Needed: the first bar of a folding two-bar link between hand and thumb on a rehabilitation glove, 50 a year. Its root pivot, the datum, is an M2.5 screw between cheeks 5.8 mm apart, where the bar must also rock 20 degrees to each side as the thumb crosses the palm. At its other end it enters a 3 mm slot in the second bar, which is 39 mm between pivots and has a stop face 3.3 mm from the shared M2.5 screw. That screw is threaded in the second bar. The link's end pivots are 56 mm apart at rest, and the pair must be able to span 95 mm. It may never reach straight, or it could fold the wrong way. It only tethers the thumb, with stray pulls of about 10 N.

Two bars of 57 and 39 mm, stopped 8 degrees short of straight, still span 95.8 mm, so this one has 57 mm between its eyes. It is printed in PLA lying down, with the strands along its length. The holes are printed too, the root's with its flare, and cleared with a 2.8 mm drill.

The root hub is 4 mm wide and leaves 0.9 mm on each side between the cheeks. Its hole is 2.8 mm in the middle and opens to 4.3 mm at the faces. That slope lets it tilt by 20 degrees on a plain screw, without a ball joint. Behind the hub the bar is thinned to 2.6 mm to stay clear of the cheeks. At 20 degrees the hub's rim reaches 2.6 x sin 20° + 2 x cos 20° = 2.77 mm from the middle and the cheeks stand at 2.9 mm, so it clears them by 0.13 mm a side, and so does the thinned bar. A hub of 4.3 mm would reach 2.91 mm and just miss the tilt, and a bar of 2.8 mm behind it would clear the cheeks by only 0.03 mm.

The body is 5.2 mm wide and 5.6 mm high. The last 20 mm are a neck 2.4 mm thick, with 0.3 mm a side in the slot and a 2.8 mm running hole. A heel on its end meets the other bar's stop face 8 degrees before straight. Beside the hole the neck keeps 2.4 x 2.8 = 6.7 mm², so 10 N gives 1.5 MPa. The link can pull only when it is on this stop, and there the shared screw stands 57 x 39 x sin 8° / 95.8 = 3.2 mm off the line between the end pivots. That bends the neck by 32 N mm, and with a section modulus of 11 mm³ beside the hole it adds 2.9 MPa. The sum of 4.4 MPa is still small for PLA, which breaks at about 50 MPa.

CAD program (build123d, mm):

```python
"""Thumb lower bar."""

import math
from collections import namedtuple
from build123d import *

DOWN = (Align.CENTER, Align.CENTER, Align.MAX)
CLEAR_D = 2.8
LEAD_IN = 0.3
BAR_H = 5.6
NECK_W = 2.4
ELBOW_W = 8
ELBOW_STOP, STOP_X, STOP_FROM = 8, 3.3, 1.5  # an elbow stops so many degrees short of straight, and cannot fold the wrong way
THUMB_BAR_W, THUMB_NECK_L, THUMB_BARS = 5.2, 20, (57, 39)
Eye = namedtuple("Eye", "width hub bell")
THUMB_EYE = Eye(2.6, 4, 0.75)  # tilted by 20 degrees, bar and hub clear the cheeks by 0.13 a side
EYE_L, EYE_LAND = 5, 0.1


def corner(before, at, after, radius):
    """Start, middle and end of the arc that rounds a corner."""
    back, ahead = (before - at).normalized(), (after - at).normalized()
    half = math.radians(back.get_angle(ahead)) / 2
    return at + back * radius / math.tan(half), at + (back + ahead).normalized() * radius * (1 / math.sin(half) - 1), at + ahead * radius / math.tan(half)


def rounded(corners, closed=True):
    """A wire through corners (x, y, radius)."""
    points = [Vector(c[0], c[1]) for c in corners]
    arcs = [corner(points[i - 1], p, points[(i + 1) % len(points)], c[2]) if c[2] else (p, p, p) for i, (p, c) in enumerate(zip(points, corners))]
    edges = []
    for i, arc in enumerate(arcs):
        if corners[i][2]:
            edges.append(Edge.make_three_point_arc(*arc))
        if closed or i + 1 < len(arcs):
            edges.append(Edge.make_line(arc[2], arcs[(i + 1) % len(arcs)][0]))
    return Wire(edges)


def outline(corners, plane=Plane.XY):
    area = sum(a[0] * b[1] - a[1] * b[0] for a, b in zip(corners, [*corners[1:], corners[0]]))
    return plane * Face(rounded(corners if area > 0 else corners[::-1]))


def mirrored(half):
    """The corners of an outline from one side of it: (x, half width), with or without a radius."""
    half = [(*c, 0)[:3] for c in half]
    return [(x, -w, r) for x, w, r in half if w] + half[::-1]


def hole(place, d, depth, lead=LEAD_IN):
    """A hole down from a place, with its lead-in."""
    with Locations(place):
        Cylinder(d / 2, depth, align=DOWN, mode=Mode.SUBTRACT)
        Cone(d / 2, d / 2 + lead, lead, align=DOWN, mode=Mode.SUBTRACT)


def across(x, y, z):
    """A place on a side face, its Z pointing out along Y."""
    return Pos(x, y, z) * Rot(-90 if y > 0 else 90, 0, 0)


def bar_blank(length, plan):
    """A bar with round ends, cut to an outline of (x, half width)."""
    with BuildSketch(Plane.XZ) as side:
        with Locations((length / 2, 0)):
            SlotCenterToCenter(length, BAR_H)
    extrude(side.sketch, ELBOW_W, both=True)
    extrude(outline(mirrored(plan)), BAR_H, both=True, mode=Mode.INTERSECT)


def eye(x, width, d):
    for y in (-width / 2, width / 2):
        hole(across(x, y, 0), d, width / 2)


def rocking_eye(x, size):
    """A chamfered hub, with a hole that is narrowest in its middle."""
    r, y = BAR_H / 2 - 0.05, size.hub / 2
    for mode, half in ((Mode.ADD, ((0, y), (r - 0.15, y), (r, y - 0.4))), (Mode.SUBTRACT, ((0, y), (CLEAR_D / 2 + size.bell, y), (CLEAR_D / 2, EYE_LAND)))):
        section = [(a, b, 0) for a, b in half] + [(a, -b, 0) for a, b in half[::-1]]
        revolve(Pos(x, 0, 0) * outline(section), Axis((x, 0, 0), (0, 1, 0)), mode=mode)


length = THUMB_BARS[0]
width = THUMB_BAR_W
neck = THUMB_NECK_L
end = THUMB_EYE

with BuildPart() as bar:
    bar_blank(length, ((-BAR_H, end.width / 2), (EYE_L, end.width / 2), (EYE_L + 2.5, width / 2),
                       (length - neck - 3, width / 2), (length - neck, NECK_W / 2), (length + BAR_H, NECK_W / 2)))
    heel = ((0, 0, 0), (BAR_H / 2 - 0.2, 0, 0), (STOP_X, STOP_FROM, 0), (STOP_X, BAR_H / 2, 0), (0, BAR_H / 2 - 0.2, 0))
    extrude(Pos(length, 0, 0) * Rot(0, ELBOW_STOP, 0) * outline(heel, Plane.XZ), NECK_W / 2, both=True)
    rocking_eye(0, end)
    eye(length, NECK_W, CLEAR_D)

result = bar.part
```
